Each crossbeam of a crawler frame is a 150 mm square tube with 8 mm walls and corners rounded to 16 mm, whose ends lap over the side beams; there its top wall stops, and this part carries the top on down to the side beam. Measured outward from where the top wall stops, the tube's two side walls slope down evenly from the top wall's underside, aimed to fall 14 mm in 145 mm and so meet the side beam's top plate, but they end at 125 mm, while that plate runs on to 153 mm. Over the first 8 mm they are cut up to 1 mm lower, where the cutter parts the top wall. The payload can pull on the joint with about 44 kN along the slope, rain and mud must stay out, and 600 are needed a year.

A flat plate is enough, as the slope is already cut into the tube's walls. I use 8 mm S355, the thickness of the tube's top wall, so that the surface runs on across the crease. The pull gives 44,000 / (142 × 8) = 39 MPa in the plate.

The width is 142 mm on a tube of 150 mm. Each long edge then lies on the middle of an 8 mm wall and leaves a 4 mm ledge for the weld. Near the crease the slope cuts through the tube's rounded corner, so the ledge is only about 2.3 mm there and reaches 4 mm at 83 mm; on that stretch the weld laps onto the rounding. The length is 146 mm, the slope's own length. It takes the plate 20 mm past the ends of the walls, down onto the side beam, and stops 8 mm short of that beam's edge, so there is room for a fillet. Over those 20 mm the long edges stand up to 1.9 mm above the side beam; the weld must close this gap, and the 1 mm one at the crease, to keep rain and mud out.

At the crease the square-cut end tilts away from the top wall and opens a small V for the weld. It is only 0.8 mm wide at the top, so the weld won't go through the full 8 mm. I count on 3 mm of depth over the 118 mm between the tube's rounded corners: 44,000 / (118 × 3) = 124 MPa, about half of the 240 MPa that a weld in S355 may bear at a peak, and the welds along the walls share the pull. Laser cutting and tumbling finish the piece; it needs no bend or bevel.

The part in CadQuery (millimetres):

```python
"""Crossbeam cap. The sloping top of a crossbeam's end, which runs down onto the top plate; its origin is under the crease."""

from math import hypot
import cadquery as cq

BEAM_TOP = 308
TOP_T = 8
CROSS_SIZE = 150
CROSS_WALL = 8
CROSS_TOP = 338
CROSS_CREASE = -70
CAP_END = 75
CAP_T = 8
CROSS_LIP = CROSS_TOP - BEAM_TOP - TOP_T
CAP_RUN, CAP_FALL = CAP_END - CROSS_CREASE, CROSS_LIP - CAP_T

cap = cq.Workplane("XY").box(
    CROSS_SIZE - CROSS_WALL, round(hypot(CAP_RUN, CAP_FALL)), CAP_T, centered=(True, False, False)
)

result = cap
```
